- Two of these walls hang battery, camera and avionics from the wing's cross tubes in a drone's fuselage.
- Datum: y aft from the nose, z from the floor.
- Cross tubes: 22 mm at y 452, z 232.3; 12 mm at y 520, z 229.
- Battery tray, 3 mm, underside z 109: 20 mm tabs at y 180, 270, 400.
- Avionics deck, 3 mm, underside z 186: 20 mm tabs at y 595, 660.
- Cross frame, y 420 to 423: 20 mm tabs at z 135, 190.
- Camera rails: tabs 10 mm long and 6 high at y 459, 551, underside z 138.
- Two motor controllers outside, at y 249, z 146 and 186: M3 screws 50 mm apart along y.
- Frames let the wall through at y 309 (z 104 to 241) and y 647 (z 140 to 205). Another ends at y 146.
- Power leads, 4.5 mm, cross each wall: four to its controllers near y 365, z 140 to 171. Two more, for the rear motor, leave through the starboard wall near y 377, z 152 and 159, and come back near y 476, z 184 and 190.
- Loads for the pair: 190 N at y 246, 71 N at y 505.
- 300 a year.

Most of what meets this wall is a tab, a tube or a screw, so a flat sheet with slots and holes locates it. I laser-cut it from 3 mm plywood, and the slots have 0.2 mm of play.

The battery hangs well ahead of the tubes, so the wall works as a cantilever. It is 110 mm deep beside the battery and rises to z 254 round the tubes, which leaves about 10 mm of wood over the larger one.

The weakest place is the 56 x 74 mm opening at y 378. One wall's share is 95 N, which gives 12.5 N m there. The strip above the opening is 15 mm deep and sees about 15 MPa, bending from shear included, even if the frames give no help.

Behind the camera the wall narrows to between z 140 and z 205 to pass the rear frame. The openings at y 378 and y 500 pass the power leads and must stay open; the other rounded ones save weight between the slots. The wall is flat and symmetrical through its thickness, so one part serves both sides.

CAD program (build123d, mm):

```python
"""Side wall. Hangs the battery, camera and avionics from the joiners' sleeves."""

from build123d import *

PLY = 3
PLAY = 0.2  # in laser-cut, routed and printed holes
WINDOW_Y = 505
MAIN_JOINER, REAR_JOINER = (452, 232.3, 20), (520, 229, 10)  # y, z, bore of its sleeves, which are 2 larger outside
BOX_FRONT = 146
BOX_REAR = 680
BOX_FLOOR = 104
TAB = 20
TRAY_Z = 109
TRAY_TABS = (180, 270, 400)
WALL_TOP = 214
CAMERA_Z = 135
RAIL = (14, 6)
RAIL_TAB = 10
RAIL_BOLTS = (80, 92)
DECK_Z = 186
DECK_TABS = (595, 660)
POWER_FRAME_Y = 420
POWER_TABS = (135, 190)
REAR_BOX = (140, 205)
LIFT_ESC_Y = 249
LIFT_ESC_Z = (146, 186)
LIFT_ESC_SCREWS = 50


def slots(length, *centres):
    """For tabs of 3 mm plywood, as a sketch."""
    with BuildSketch() as sketch, Locations(*centres):
        Rectangle(length + PLAY, PLY + PLAY)
    return sketch.sketch


low, high = REAR_BOX
with BuildPart() as wall:
    with BuildSketch(Plane.YZ):
        Polygon((BOX_FRONT, BOX_FLOOR + 4), (BOX_FRONT + 20, BOX_FLOOR), (485, BOX_FLOOR), (580, low), (BOX_REAR, low), (BOX_REAR, high),
                (580, high), (545, 244), (445, 254), (430, 248), (POWER_FRAME_Y, WALL_TOP), (205, WALL_TOP), (BOX_FRONT, 150), align=None)
        add(slots(TAB, *[(y, TRAY_Z + PLY / 2) for y in TRAY_TABS], *[(y, DECK_Z + PLY / 2) for y in DECK_TABS]), mode=Mode.SUBTRACT)
        with Locations((WINDOW_Y, CAMERA_Z + PLY + RAIL[1] / 2)), GridLocations(RAIL_BOLTS[1], 0, 2, 1):
            Rectangle(RAIL_TAB + PLAY, RAIL[1] + PLAY, mode=Mode.SUBTRACT)
        for y, z, d in (MAIN_JOINER, REAR_JOINER):
            with Locations((y, z)):
                Circle((d + 2 + PLAY) / 2, mode=Mode.SUBTRACT)
        with Locations(*[(POWER_FRAME_Y + PLY / 2, z) for z in POWER_TABS]):
            Rectangle(PLY + PLAY, TAB + PLAY, mode=Mode.SUBTRACT)
        with Locations(*[(LIFT_ESC_Y, z) for z in LIFT_ESC_Z]):
            SlotOverall(34, 24, mode=Mode.SUBTRACT)
            with GridLocations(LIFT_ESC_SCREWS, 0, 2, 1):
                Circle(1.7, mode=Mode.SUBTRACT)
        for y, z, length, height in ((186, 142, 40, 34), (313, 162, 36, 70), (378, 162, 56, 74), (500, 178, 100, 44), (608, 163, 50, 22)):
            with Locations((y, z)):
                RectangleRounded(length, height, 10, mode=Mode.SUBTRACT)
    extrude(amount=PLY / 2, both=True)

result = wall.part
```
